- Carries cooling water into a vacuum pump and out again, to cool a copper baffle above the oil jets.
- Datum: pump axis; the loop lies level.
- Pump wall: 252 mm outside, 2 mm thick, with two 10.3 mm holes 30 mm apart, side by side. The loop goes in from inside, before the body is closed.
- Baffle ring: copper, lies on top of the loop. Its bore is 127 mm, and a tab 40 mm wide reaches out to 106 mm. A jet stack 125 mm across is lifted through the bore.
- With two stays, the loop carries 1.3 kg of copper.
- Outside, a cooling coil reaches 136 mm from the axis. The return joins its 10 × 1.5 mm tube at 152 mm; the inlet takes the user's compression fitting for 10 mm plain tube.
- Water: 2 l/min, 4 bar at most. It must never reach the hot oil.
- 300 a year.

Water inside a hot vacuum pump calls for as few joints as possible. The loop is therefore one bent length of 304L tube, 10 × 1.5 mm, and its only welds in the vacuum shell are where it passes the wall.

It is a plain hairpin. The 15 mm bend radius gives the 30 mm spacing of the holes, and the straight, parallel legs slide out through both at once.

The bend's inner edge stops 69 mm from the axis. That is 5.5 mm outside the ring's bore, so the jet stack passes, while the bend and the next 17 mm of each leg lie under the tab and take its heat.

The return leg ends at 152 mm, 16 mm beyond the coil, where a welder can get round it. The inlet leg runs on to 213 mm and leaves room for the fitting and a spanner.

At 4 bar the hoop stress is 0.4 × 3.5 / 1.5 = 1 MPa.

The part in CadQuery (millimetres):

```python
"""Baffle loop. The origin is the centre of the inlet leg's open end; x points inward, and the pump axis stands upright at x = 213, y = 15."""

import cadquery as cq

WATER_D = 10
WATER_WALL = 1.5
LOOP_R = 15
INLET_END = 213
LOOP_AT, RETURN_END = 89, 152

feed = INLET_END - LOOP_AT
path = (
    cq.Workplane("XY")
    .moveTo(0, 0)
    .lineTo(feed, 0)
    .threePointArc((feed + LOOP_R, LOOP_R), (feed, 2 * LOOP_R))
    .lineTo(feed - (RETURN_END - LOOP_AT), 2 * LOOP_R)
)

result = (
    cq.Workplane("YZ")
    .circle(WATER_D / 2)
    .circle(WATER_D / 2 - WATER_WALL)
    .sweep(path)
)
```
